- Five thumb keys on the end of a robot's guiding handle, sealed to IP54.
- Datum: the handle's flat end, about 50 x 47 mm. The seat's axis lies 23.0 mm from its nearest edge, on the side away from the robot. The seat in it is a cone, 43 mm across at the surface and 41 mm at 1 mm depth.
- Below lie five push switches of 4 N: one in the centre, four on a 24 mm circle. Their tops are 2.9 mm under the datum.
- No switch may be pressed while the keys are at rest.
- Found by touch, often with gloves; -20 to 45 °C.
- 200 a year.

Separate buttons would need five seals. One EPDM mat covers all the switches and is its own seal, and a simple press mould makes it.

The mat is 2 mm thick: 1 mm stands above the handle's end and 1 mm sits in the cone, which centres it. Its rim is 45.5 mm across and lies on the flat end, so there is a land to bond and no open joint round the edge. The rim's upper edge slopes, so that a thumb doesn't catch it. A rim 46.9 mm across would give a wider land, but the end's nearest edge is 23.0 mm from the axis: the rim would overhang it by 0.4 mm, and there a thumb could catch and peel it. At 45.5 mm it ends 0.3 mm inside that edge and keeps a land 1.25 mm wide.

Each key is a raised disc, 8 mm across and 0.8 mm high, which a glove can feel. Under it a stud 1.6 mm long reaches to 2.6 mm below the datum. That leaves 0.3 mm to the switch, so a resting key doesn't press it. The studs taper from 3.4 to 3 mm to leave the mould.

The model, in CadQuery:

```python
"""Keypad. A rubber mat with five keys; a stud under each reaches its switch, and its rim lies on the grip's end."""

import cadquery as cq

BOARD_THICK = 1.6
KEYPAD_RADIUS, KEYPAD_THICK, KEY_CIRCLE, KEY_RADIUS, KEY_HEIGHT = 22.8, 2, 12, 4, 0.8
KEYPAD_SEAT = 21.5
KEYPAD_BOARD_DEPTH = 7


def key_places():
    return [(0, 0), (KEY_CIRCLE, 0), (0, KEY_CIRCLE), (-KEY_CIRCLE, 0), (0, -KEY_CIRCLE)]


SWITCH_HEIGHT, KEY_GAP = 2.5, 0.3
KEY_STUD = KEYPAD_BOARD_DEPTH - BOARD_THICK - SWITCH_HEIGHT - KEY_GAP + 1 - KEYPAD_THICK

pad = (
    cq.Workplane("XZ")
    .polyline([
        (0, 1),
        (KEYPAD_RADIUS - 0.6, 1),
        (KEYPAD_RADIUS - 0.05, 0.5),
        (KEYPAD_RADIUS - 0.05, 0),
        (KEYPAD_SEAT - 0.05, 0),
        (KEYPAD_SEAT - 1.05, 1 - KEYPAD_THICK),
        (0, 1 - KEYPAD_THICK),
    ])
    .close()
    .revolve(360, (0, 0, 0), (0, 1, 0))
)

key = cq.Solid.makeCone(KEY_RADIUS, KEY_RADIUS - 0.5, KEY_HEIGHT)
keys = (
    cq.Workplane("XY", origin=(0, 0, 1))
    .pushPoints(key_places())
    .eachpoint(lambda loc: key.moved(loc))
)

stud = cq.Solid.makeCone(1.5, 1.7, KEY_STUD)
studs = (
    cq.Workplane("XY", origin=(0, 0, 1 - KEYPAD_THICK - KEY_STUD))
    .pushPoints(key_places())
    .eachpoint(lambda loc: stud.moved(loc))
)

result = pad.union(keys).union(studs)
```
